This piece carries the customer's tool on a guided air cylinder. Origin: cylinder axis at the tool face.

Behind it, a 16 mm piston rod butts against the centre and is held by an M8 × 18 screw, head 13 × 5 mm; 13.5 mm of it must enter the rod. Two 5.96 mm guide rods at (20, 20) and (−20, −20) reach 3 mm further forward than the piston rod's end. Each takes an M3 × 10 screw, head 5.5 × 3 mm, with about 6 mm in the rod. M5 bolt heads, 8.5 mm across, must pass at (−20, 20) and (20, −20).

Tools use a 33 mm circle: two M5 threads on the guides' diagonal and two plain 5 mm holes on the other. No head may stand above the face.

Loads: 1,257 N push, 1,056 N pull, 0.65 N m twist, 2 kg sideways. Room: 60 × 60 mm. The shop makes 20,000 a year; its saw cuts no slice thinner than half the section's width.

The outline has two ears over the guide rods, 50 mm across, and two corners cut back to 23.1 mm from the axis. The bolt heads begin at 24.0 mm, so they pass. Milling that outline on each piece would cost time, so it comes from a 6061-T6 extrusion. Half the width is 25 mm and the plate is 10 mm thick, so a 25 mm slice is sawn and parted into two plates on the lathe.

The centre counterbore, 15 × 5.5 mm, sinks the M8 head and leaves 4.5 mm beneath it, which also puts 13.5 mm of screw into the rod. The pull shears that web at 1,056 / (π × 13 × 4.5) = 6 MPa.

Each guide rod sits in a pocket 6.1 mm across and 3 mm deep. The slack lets it find its own line before its screw is tightened. The M3 heads lie 3.1 mm deep, with 3.9 mm of plate between head and rod.

The model, in FreeCAD:

```python
"""Plate."""

import math

import FreeCAD as App
import Part
from FreeCAD import Vector

LEAD_IN = 0.3  # chamfer at the mouths of the guide rods' pockets
HOLE_PITCH = 40
GUIDES = [(s * HOLE_PITCH / 2, s * HOLE_PITCH / 2) for s in (1, -1)]
PLATE_T = 10
PLATE_W = 41.4
PLATE_CORNER = 12  # from the centre line to where each main flat ends
PLATE_CORNER_R = 3
EAR_W = 50
EAR_CHAMFER = 2.5
EAR_ROOT_R = 2.5
TOOL_PCD = 33
TOOL_XY = TOOL_PCD / 2 * math.cos(math.radians(45))
TOOL_THREADS = [(s * TOOL_XY, s * TOOL_XY) for s in (1, -1)]  # M5 x 0.8
TOOL_HOLES = [(-x, y) for x, y in TOOL_THREADS]
TOOL_HOLE_D = 5
TOOL_THREAD_MOUTH_D = 6.2
CENTRE_HOLE_D = 9
CENTRE_CBORE_D = 15
CENTRE_CBORE_DEPTH = 5.5
EAR_HOLE_D = 3.4
EAR_CBORE_D = 6
EAR_CBORE_DEPTH = 3.1
POCKET_D = 6.1  # lets each guide rod find its own line before the screw is tightened
POCKET_DEPTH = 3


def plate_corners():
    """x, y and radius, anticlockwise: two ears over the guides, and two cut corners that leave the mounting bolts free."""
    flat, ear = PLATE_W / 2, EAR_W / 2
    flank, tip = PLATE_CORNER + ear - flat, ear - EAR_CHAMFER
    half = [(flat, -PLATE_CORNER, PLATE_CORNER_R), (flat, PLATE_CORNER, EAR_ROOT_R), (ear, flank, 0), (ear, tip, 0),
            (tip, ear, 0), (flank, ear, 0), (PLATE_CORNER, flat, EAR_ROOT_R), (-PLATE_CORNER, flat, PLATE_CORNER_R)]
    return half + [(-x, -y, radius) for x, y, radius in half]


def plate_blank():
    """The plate's extruded section."""
    points = [Vector(x, y, 0) for x, y, _ in plate_corners()]
    blank = Part.Face(Part.makePolygon(points + points[:1])).extrude(Vector(0, 0, PLATE_T))
    for radius in (PLATE_CORNER_R, EAR_ROOT_R):
        middles = [Vector(x, y, PLATE_T / 2) for x, y, r in plate_corners() if r == radius]
        edges = [e for e in blank.Edges if any(e.CenterOfMass.distanceToPoint(m) < 1e-3 for m in middles)]
        blank = blank.makeFillet(radius, edges)
    return blank


plate = plate_blank()

cuts = [
    Part.makeCylinder(CENTRE_HOLE_D / 2, PLATE_T),
    Part.makeCylinder(CENTRE_CBORE_D / 2, CENTRE_CBORE_DEPTH),
]
for x, y in GUIDES:
    cuts.append(Part.makeCylinder(EAR_HOLE_D / 2, PLATE_T, Vector(x, y, 0)))
    cuts.append(Part.makeCylinder(EAR_CBORE_D / 2, EAR_CBORE_DEPTH, Vector(x, y, 0)))
for x, y in TOOL_THREADS:
    mouth_depth = (TOOL_THREAD_MOUTH_D - TOOL_HOLE_D) / 2
    cuts.append(Part.makeCylinder(TOOL_HOLE_D / 2, PLATE_T, Vector(x, y, 0)))
    cuts.append(Part.makeCone(TOOL_THREAD_MOUTH_D / 2, TOOL_HOLE_D / 2, mouth_depth, Vector(x, y, 0)))
for x, y in TOOL_HOLES:
    cuts.append(Part.makeCylinder(TOOL_HOLE_D / 2, PLATE_T, Vector(x, y, 0)))
for x, y in GUIDES:
    cuts.append(Part.makeCylinder(POCKET_D / 2, POCKET_DEPTH, Vector(x, y, PLATE_T - POCKET_DEPTH)))
    cuts.append(Part.makeCone(POCKET_D / 2, POCKET_D / 2 + LEAD_IN, LEAD_IN, Vector(x, y, PLATE_T - LEAD_IN)))

for tool in cuts:
    plate = plate.cut(tool)

result = plate.removeSplitter()
Part.show(result)
```
